- Bracket that fixes a swivel castor to the side of a steel beam under a mobile robot.
- Datum: the castor's swivel axis and the top of its mounting plate.
- Mounting plate: 100 mm along the beam by 85 mm across, with four holes for M8 at 80 × 60 mm.
- The beam's flat side is 50 mm from the axis. Its end is 50 mm ahead of the axis, and it reaches from 22 mm below to 22 mm above the datum.
- The wheels push up with 5 kN at worst, as much as 35 mm off the axis in any direction.
- Vibration and floor dust.
- 600 a year, to fit left and right.

This is a short cantilever, so the root at the beam sets the thickness. With the castor trailing away from the beam, 5 kN acts 50 + 35 = 85 mm out. On a root 92 mm wide and 15 mm thick that gives about 125 MPa, a third of S355's yield.

The plate is laser-cut and drilled, then welded to the beam's side. Its root stops 4 mm short of the beam's end, which leaves a ledge for the seam to run round. Towards the free end it widens to 108 mm, to back the castor's 100 mm plate.

Four 9 mm holes take M8 screws right through both plates, with nuts below, so no thread can be worn out by castor changes. The outline is symmetrical, and the same piece turned round serves the other side.

The part in FreeCAD (millimetres):

```python
"""Castor seat."""

import FreeCAD as App
import Part
from FreeCAD import Vector

CLEAR = {3: 3.4, 4: 4.5, 5: 5.5, 6: 6.6, 8: 9}
SIDES = (-1, 1)


def quad(x, y):
    return [(i * x, j * y) for j in SIDES for i in SIDES]


CASTOR_X = 255
CASTOR_HOLES = quad(30, 40)  # the usual 80 x 60 pattern of a 100 x 85 plate
SEAT_T = 15
BEAM_X = 305

SEAT_L, SEAT_X = 100, CASTOR_X - 45


def make_castor_seat():
    points = [
        Vector(SEAT_X - CASTOR_X, -SEAT_L / 2 - 4, 0),
        Vector(BEAM_X - CASTOR_X, -SEAT_L / 2 + 4, 0),
        Vector(BEAM_X - CASTOR_X, SEAT_L / 2 - 4, 0),
        Vector(SEAT_X - CASTOR_X, SEAT_L / 2 + 4, 0),
    ]
    outline = Part.Face(Part.makePolygon(points + points[:1]))
    seat = outline.extrude(Vector(0, 0, SEAT_T))

    # upright edges at the wide end
    corners = [
        e for e in seat.Edges
        if abs(e.CenterOfMass.z - SEAT_T / 2) < 0.01 and e.CenterOfMass.x < 0
    ]
    seat = seat.makeFillet(8, corners)

    holes = [
        Part.makeCylinder(CLEAR[8] / 2, SEAT_T + 2, Vector(x, y, -1))
        for x, y in CASTOR_HOLES
    ]
    return seat.cut(holes)


result = make_castor_seat()
Part.show(result)
```
